Each end of a delta robot's rods swings on a ball, in a dry plastic-lined half cup made for 18 mm, and the rod loads that ball sideways with up to 640 N while swinging 52° toward or away from its support. From the ball's centre, the aluminium support's flat seat lies 17 mm away, is 14 mm wide at its narrowest, and has room for a fastening up to 15 mm deep. The joints run millions of cycles without grease, are washed daily, must be changeable with a spanner, and take 2400 of these a year.

A dry liner lives only on a hard, smooth, rustproof ball, so I turn the stud from 420 stainless, induction harden the ball and grind it.

The neck is 8.5 mm, thin enough for the cup to swing past. At its end, 9.5 mm from the centre, 640 N bends it with 6.1 N m, or about 100 MPa. From there a cone widens to a 14 mm collar that fills the seat.

An M8 thread, 13 mm long with its relief, goes into the support. At 12 N m it clamps with 12 / (0.2 × 0.008) = 7.5 kN. Round the 8 mm hole, and cut to 12 mm by the flats, the collar bears on 94 mm² with a section modulus of 214 mm³. It would begin to lift at about 7500 × 214 / 94 = 17 N m, and the rod brings 640 × 17 = 10.9, so the joint stays shut and the thread is spared the bending. Flats 12 mm across take the spanner.

The model, in CadQuery:

```python
"""Ball stud. The ball is at the origin; the M8 thread points along z."""

import math

import cadquery as cq

BALL_SPAN = 110
BAR_D, BAR_L = 14, 76
BALL_D, NECK_D, STUD_CONE, STUD_THREAD_L, STUD_FLATS = 18, 8.5, (9.5, 13.5), 13, 12
STUD_SEAT = (BALL_SPAN - BAR_L) / 2
NECK_BLEND = 1.5
M8_RELIEF = (6.2, 2.5)

root, relief, end = M8_RELIEF[0], STUD_SEAT + M8_RELIEF[1], STUD_SEAT + STUD_THREAD_L
chamfer = 0.9
shank = (
    cq.Workplane("XZ")
    .polyline([
        (0, 0),
        (NECK_D / 2, 0),
        (NECK_D / 2, STUD_CONE[0]),
        (BAR_D / 2, STUD_CONE[1]),
        (BAR_D / 2, STUD_SEAT),
        (root / 2, STUD_SEAT),
        (root / 2, relief),
        (8 / 2, relief),
        (8 / 2, end - chamfer),
        (8 / 2 - chamfer, end),
        (0, end),
    ])
    .close()
    .revolve(360, (0, 0, 0), (0, 1, 0))
)

# the circle where the neck leaves the ball
neck_z = math.sqrt((BALL_D / 2) ** 2 - (NECK_D / 2) ** 2)
stud = (
    cq.Workplane("XY")
    .sphere(BALL_D / 2)
    .union(shank)
    .edges(cq.selectors.NearestToPointSelector((0, 0, neck_z)))
    .fillet(NECK_BLEND)
)

flats = (
    cq.Workplane("XY", origin=(0, 0, STUD_CONE[0]))
    .pushPoints([(side * (STUD_FLATS / 2 + 1), 0) for side in (-1, 1)])
    .box(2, BAR_D, STUD_SEAT, centered=(True, True, False))
)

result = stud.cut(flats)
```
